- Sits between two seals on a pump's reciprocating rod: an oil seal behind, a water seal in front. It keeps both from creeping out and lets leaked water escape.
- Datum: the oil seal's front face, forward positive.
- Its first 5.5 mm lie in a Ø35 mm bore of the case. Then comes a wider chamber, open below, which ends at 40 mm against the inlet manifold.
- The manifold has a Ø22 mm pocket there. The water seal (14 × 22 × 5 mm) needs its back held at 42 mm.
- A Ø14 mm sleeve slides through. A Ø24 mm disc on it travels between 3 and 35 mm.
- Push from the water seal: about 60 N.
- It may turn in its bore, and nobody will align it.
- Water up to 60 °C. 9,000 a year.

Since nobody aligns it, the piece must drain in any position. I make it a thin cup with four slots at 90°, so one is always within 45° of the bottom.

It is injection-moulded in acetal, which stands in water without swelling much and carries 60 N easily. The barrel is 34.8 mm across with 2 mm walls, and leaves the disc more than 2 mm all round and about 3 mm in front. It is 39.6 mm long, so 0.4 mm of play remains when the manifold is tightened.

A nose of 21.8 mm enters the pocket and backs the water seal at 42 mm. Its bore is 16 mm, clear of the sleeve.

The slots open at the rim and narrow upward, so the mould parts along the axis. The gate lies on a flat sunk 0.6 mm, where its stub can't touch the case.

CAD program (CadQuery, mm):

```python
"""Seal retainer. Spaces the oil seal from the low-pressure seal; whichever way it lies, leaks leave by one of its four slots."""

from math import radians, tan
import cadquery as cq

GATE_SINK = 0.6  # a moulding's gate lies on a flat so deep, since its vestige stands up to 0.5 proud
CASE_FRONT = 195
OIL_SEAL_D, OIL_SEAL_X, SEAL_W, SEAL_WASHER_T = 35, 147, 7, 1
SLEEVE_D = 14
RETAINER_X = OIL_SEAL_X + SEAL_WASHER_T + SEAL_W
RETAINER_WALL = 2
RETAINER_NOSE = 2
RETAINER_PLAY = 0.4
LOW_SEAL_D = 22
RETAINER_D, RETAINER_L, RETAINER_TIP = OIL_SEAL_D - 0.2, CASE_FRONT - RETAINER_X - RETAINER_PLAY, CASE_FRONT - RETAINER_X + RETAINER_NOSE


def slope(angle):
    return tan(radians(angle))


def turned(*corners):
    """A round piece, from the corners of half its section as (diameter, height)."""
    return (
        cq.Workplane("XZ")
        .polyline([(d / 2, z) for d, z in corners])
        .close()
        .revolve(360, (0, 0, 0), (0, 1, 0))
    )


def gate_flat(y, height):
    """The cut that leaves the drafted flat for a gate, sunk into a side that stands at y."""
    flat = y - GATE_SINK
    return (
        cq.Workplane("YZ")
        .polyline([(flat, 0), (y + 1, 0), (y + 1, height), (flat - height * slope(1), height)])
        .close()
        .extrude(y, both=True)
    )


def retainer_barrel(inset):
    """The seal retainer's barrel with its gate's flat, or the hollow that lies so far inside it."""
    r = RETAINER_D / 2 - inset
    height = RETAINER_L - inset
    top_d = 2 * (r - height * slope(1))
    return turned((0, 0), (2 * r, 0), (top_d, height), (0, height)).cut(gate_flat(r, height))


roof = RETAINER_L - RETAINER_WALL
slot_h = RETAINER_L / 2
slot_top = 10 / 2 - slot_h * slope(5)
slot = (
    cq.Workplane("XZ")
    .polyline([(-5, 0), (5, 0), (slot_top, slot_h), (-slot_top, slot_h)])
    .close()
    .extrude(RETAINER_D, both=True)
)

retainer = (
    retainer_barrel(0)
    .union(cq.Workplane("XY").circle(LOW_SEAL_D / 2 - 0.1).extrude(RETAINER_TIP))
    .cut(retainer_barrel(RETAINER_WALL))
    .cut(turned((0, roof), (SLEEVE_D + 2.4, roof), (SLEEVE_D + 2, RETAINER_TIP), (0, RETAINER_TIP)))
)
for turn in (45, 135):
    retainer = retainer.cut(slot.rotate((0, 0, 0), (0, 0, 1), turn))

result = retainer
```
